This is the fixed half of a folding rotor arm's hinge, on a spraying drone. Datum: x runs outward along the arm's axis, and the pivot is parallel to z at x = 0, y = 34 mm.

- Frame: flat seat at x = -28. Four M5 screws on a 46 mm square; 3 mm dowels at (y, z) = (12, -25) and (-12, 25), standing out 3 mm. A 10 mm cable loom passes along the axis.
- Moving half: its eye with washers is 17.4 mm thick, on a 6 mm pin with a 30 mm shoulder. Among the washers are disc springs, which brake the arm and press this half's fork apart with 1.8 kN. It swings 0 to 113°. Open, it butts at x = 0; folded, its heel reaches x = -11.1.
- Both halves form one cone, radius 24.4 mm at x = 50, growing 2° toward the frame. They part along a line from y = 2.5 at x = 0 to y = -2.5 at x = 50. A locking sleeve grips the cone from x = 26.

Load: 146 N along z, 675 mm out. Outdoors, wet, with farm chemicals. 120,000 a year.

The rotor puts 146 N x 703 mm = 103 N m on the seat. Across 46 mm that is about 1.1 kN for each of two M5 screws, so a 6 mm flange on four screws will do.

A hollow half shell with a fork beside it would waste much metal if milled from solid. At 120,000 a year I die-cast it in A380, drawn along the arm, so the cone's 2° serves as draft. The shell is 4 mm thick throughout and leaves the loom a clear bore.

The fork is 29.8 mm wide at the pin, just under the pin's 30 mm shoulder, so that tightening the pin can't pinch it. Left as cast, a fork of that width at the pin's axis would widen with the cheeks' 1° draft to 30.0 mm under the inner edge of the pin's 10 mm head, which leaves nothing for the casting's tolerance. So both cheeks are spot-faced round the pin, 12 mm across, to 29.8 mm over the faces, and the casting has at least 0.2 mm a side there for the cutter. The 17.4 mm slot is milled, which leaves cheeks of 6.2 mm at the pin and 6.7 mm at the slot's floor, and this floor at x = -11.1 is the folded stop. The springs bend each cheek from that floor: 1.8 kN x 11.1 mm = 20 N m on a section of 24 x 6.7 mm, or about 110 MPa. A380 yields at about 160 MPa, so the cheeks bear the springs, with little to spare: 0.8 kN more would bring them to yield. In flight the arm, levered in the locking sleeve, also presses its eye on the lower cheek. If the sleeve's grip, about x = 38, were its only other hold, that would add 146 N x 637 mm / 38 mm = 2.4 kN, and the cheek would yield. The half shells take off a share that I can't work out by hand. So before the die is cut, a trial arm, locked, must carry 220 N at the motor, half as much again as the rotor's pull, without bending a cheek for good. If one stays bent, the cheeks must be thicker and the pin longer. A pocket cored from the seat side leaves 4.5 mm behind that floor and avoids a thick lump. The pin's hole is reamed through both cheeks in one pass to keep them in line.

The part in OpenSCAD (millimetres):

```openscad
// Hinge root.

$fn = 96;
eps = 0.01;

PIVOT = 34;
LUG_R = 7;
FOLD = 113;
PIN_D = 6;
SEAT = -28;
FLANGE_T = 6;
FLANGE_W = 58;
ROOT_PITCH = 46;
SCARF = 50;
SCARF_RISE = 2.5;
CONE_R = 24.4;
CONE_ANGLE = 2;
SHELL = 4;
LUG_T = 11;
FORK_W = 29.8;  // over the spot-faces
FACE_D = 12;
BUSH_FLANGE = 1;
BRAKE_T = 2.2;
FORK_GAP = LUG_T + 2 * (BUSH_FLANGE + BRAKE_T);
HEEL = 12;
HEEL_STOP = HEEL * cos(FOLD) - LUG_R * sin(FOLD);
BOLT_CLEAR = 5.5;
DOWEL_D = 3.1;
ROOT_BOLTS = [for (y = [-1, 1], z = [-1, 1]) [y, z] * ROOT_PITCH / 2];
ROOT_DOWELS = [for (s = [1, -1]) [12 * s, -25 * s]];

function slope(angle) = tan(angle);

// The locking cone that root and knuckle form together.
function cone_r(x) = CONE_R + (SCARF - x) * slope(CONE_ANGLE);

// Counterclockwise [x, y, radius] corners as a rounded outline;
// inset moves the rounded sides inward.
function outline(points, inset = 0) =
    let (n = len(points))
    [for (i = [0 : n - 1])
        let (
            p = [points[i][0], points[i][1]],
            a = points[(i + n - 1) % n],
            b = points[(i + 1) % n],
            r = points[i][2],
            u = [p[0] - a[0], p[1] - a[1]],
            v = [b[0] - p[0], b[1] - p[1]],
            start = atan2(u[1], u[0]),
            turn = atan2(cross(u, v), u * v),
            R = turn < 0 ? -r : r,
            side = start + turn / 2,
            centre = p + R / cos(turn / 2) * [-sin(side), cos(side)],
            steps = ceil(abs(turn) / 360 * $fn)
        )
        each r == 0 ? [p] :
            [for (k = [0 : steps])
                let (t = start + turn * k / steps)
                centre + (R - inset) * [sin(t), -cos(t)]]
    ];

// Stands a feature on the plane at x, its own z along the barrel.
module along_x(x = 0) {
    translate([x, 0, 0]) rotate([90, 0, 90]) children();
}

// A plate with rounded corners, narrowing upward by the taper in degrees.
module tapered_plate(points, h, taper) {
    low = outline(points);
    high = outline(points, h * slope(taper));
    n = len(low);
    polyhedron(
        points = concat([for (p = low) [p[0], p[1], 0]],
                        [for (p = high) [p[0], p[1], h]]),
        faces = concat(
            [[for (i = [0 : n - 1]) i]],
            [[for (i = [n - 1 : -1 : 0]) n + i]],
            [for (i = [0 : n - 1]) [i, n + i, n + (i + 1) % n]],
            [for (i = [0 : n - 1]) [i, n + (i + 1) % n, (i + 1) % n]]
        )
    );
}

// A tapered pocket cutter with rounded corners and a rounded far end.
module pocket(x0, x1, y0, y1, radius, h, taper, edge) {
    zc = h - edge;
    rc = radius - zc * slope(taper) - edge / cos(taper);
    profile = [
        [0, -eps],
        [radius + eps * slope(taper), -eps],
        for (k = [0 : 16])
            let (t = taper + (90 - taper) * k / 16)
            [rc + edge * cos(t), zc + edge * sin(t)],
        [0, h]
    ];
    hull()
        for (x = [x0 + radius, x1 - radius], y = [y0 + radius, y1 - radius])
            translate([x, y, 0]) rotate_extrude() polygon(profile);
}

// A blind hole going up from z = 0, with its drill point.
module drill(d, depth) {
    rotate_extrude()
        polygon([[0, -eps], [d / 2, -eps], [d / 2, depth],
                 [0, depth + d / 2 * slope(31)]]);
}

module lug() {
    width = FORK_W + 1.6;  // leaves 0.2 or more to spot-face
    length = 10 - SEAT;
    intersection() {
        union() {
            linear_extrude(32, center = true)
                polygon(outline([
                    [SEAT + 1, 18, 0],
                    [0, 18, 0],
                    [0, PIVOT + LUG_R, 0],
                    [HEEL_STOP + 2, PIVOT + 11, 3],
                    [SEAT + 1, PIVOT + 12, 0]
                ]));
            translate([0, PIVOT, 0]) cylinder(r = LUG_R, h = 32, center = true);
        }
        along_x(SEAT)
            translate([30, 0, 0])
                linear_extrude(length, scale = [1, 1 - 2 * length * slope(1) / width])
                    square([60, width], center = true);
    }
}

// The root's share of the barrel: all before the pivot, and the half shell opposite the lug.
module barrel() {
    intersection() {
        along_x(SEAT)
            cylinder(r1 = cone_r(SEAT), r2 = CONE_R, h = SCARF - SEAT, $fn = 192);
        linear_extrude(60, center = true)
            polygon([[SEAT, 30], [SEAT, -30], [SCARF, -30],
                     [SCARF, -SCARF_RISE], [0, SCARF_RISE], [0, 30]]);
    }
}

module flange() {
    w = FLANGE_W / 2;
    along_x(SEAT)
        tapered_plate([
            [-w, -w, 6], [w, -w, 6],
            [w + 2, -18, 3], [PIVOT + 14, -18, 4],
            [PIVOT + 14, 18, 4], [w + 2, 18, 3],
            [w, w, 6], [-w, w, 6]
        ], FLANGE_T, 3);
}

module root_bore() {
    along_x(SEAT - eps)
        cylinder(r1 = cone_r(SEAT - eps) - SHELL, r2 = cone_r(SCARF + eps) - SHELL,
                 h = SCARF - SEAT + 2 * eps, $fn = 192);
}

difference() {
    union() {
        lug();
        barrel();
        flange();
    }
    root_bore();

    // coring
    along_x(SEAT)
        pocket(28, PIVOT + 8, -11, 11, 3, HEEL_STOP - 4.5 - SEAT, 3, 1.5);

    // pin
    translate([0, PIVOT, 0]) cylinder(d = PIN_D, h = FORK_W + 4, center = true);

    for (p = ROOT_BOLTS)
        along_x(SEAT - 1)
            translate(p) cylinder(d = BOLT_CLEAR, h = FLANGE_T + 1.5);

    for (p = ROOT_DOWELS)
        along_x(SEAT) translate(p) drill(DOWEL_D, 3.5);

    // its floor stops the knuckle's heel
    translate([HEEL_STOP, 14, -FORK_GAP / 2])
        cube([LUG_R + 1 - HEEL_STOP, 38, FORK_GAP]);

    // spot-faces under the pin's head and nut
    for (m = [0, 1])
        mirror([0, 0, m])
            translate([0, PIVOT, FORK_W / 2])
                cylinder(d = FACE_D, h = 17 - FORK_W / 2);
}
```
